A tunnelling rig's cabin is kept under slight air pressure against dust, and its door needs sealing. The door is 810 × 1,830 mm, opens outward and closes flush in an opening of 831 × 1,840 mm. It leaves a gap of 16 mm at the hinged edge and 5 mm at the other three. The inner faces of door and frame lie in one plane.

Fixing is possible only on the frame's inner face. On the door, a stiffening frame begins 20 mm in from the edge. On the latch side a striker, 60 mm high and centred 460 mm above the door's bottom edge, crosses the joint. The seal sees water, ozone and cold; 40 a year.

Since both faces are flush, a flat strip can bridge the gap: bonded to the frame on one side, with a free lip behind the door. I cut it from 3 mm EPDM sheet, which stands ozone and weather. At 40 a year a knife-cut sheet avoids the mould that a shaped section with corners would need.

A flat lip alone would not seal. It lies in the plane of the door's inner face, so the door would only touch it, and the thickness of the glue would leave a gap all round. So a strip of closed-cell EPDM sponge, 8 mm wide and 3 mm thick, is bonded along the lip's free edge, on the side toward the door. It is knife-cut from sheet too, to the same curve at the corners. The closing door bends the lip back by up to 3 mm; in 6 mm sheet that would take eight times the force.

The strip has 15 mm on the frame for glue and laps the door by 14 mm, which keeps 6 mm clear of the stiffener. With the gaps between, it is 45 mm wide at the hinges and 34 mm elsewhere. It turns the corners in one piece, so no joints can open there.

At the striker I leave out 60 mm, and the ends butt against the steel. That is the one place where some air escapes; the cabin's overpressure blows it outward.

CAD program (build123d, mm):

```python
"""Door seal. Bonded inside the frame, from the striker round to the striker; the door presses on the sponge along its lip, drawn as it stands free.
X = 0 is the glued face, and the cabin's inside lies toward -X. The door's hinged edge is at Y = -450, its bottom edge at Z = 60."""

from build123d import *

STRIKER = (120, 60)
CABIN_DOOR = (-450, 360, 60, 1890)
HANDLE_AT = (290, 520)
DOOR_GAPS = (-16, 5, -5, 5)
SHEET, SPONGE = 3, (8, 3)  # thickness of the sheet; width and thickness of the sponge


def grown(edges, by):
    return [edge + s * by for edge, s in zip(edges, (-1, 1, -1, 1))]


def windows(width, height, radius, *places, mode=Mode.SUBTRACT):
    with Locations(*(places or [(0, 0)])):
        RectangleRounded(width, height, radius, mode=mode) if radius else Rectangle(width, height, mode=mode)


def area(x0, x1, y0, y1, radius=0, mode=Mode.ADD):
    windows(x1 - x0, y1 - y0, radius, ((x0 + x1) / 2, (y0 + y1) / 2), mode=mode)


opening = [edge + gap for edge, gap in zip(CABIN_DOOR, DOOR_GAPS)]
with BuildPart() as p:
    with BuildSketch(Plane.YZ):
        area(*grown(opening, 15), 35)
        area(*grown(CABIN_DOOR, -14), 15, Mode.SUBTRACT)
        windows(200, STRIKER[1], 0, (CABIN_DOOR[1], HANDLE_AT[1]))
    extrude(amount=-SHEET)
    with BuildSketch(Plane.YZ):  # closed-cell EPDM sponge, bonded along the lip's free edge
        area(*grown(CABIN_DOOR, SPONGE[0] - 14), 15 + SPONGE[0])
        area(*grown(CABIN_DOOR, -14), 15, Mode.SUBTRACT)
        windows(200, STRIKER[1], 0, (CABIN_DOOR[1], HANDLE_AT[1]))
    extrude(amount=SPONGE[1])

result = p.part
```
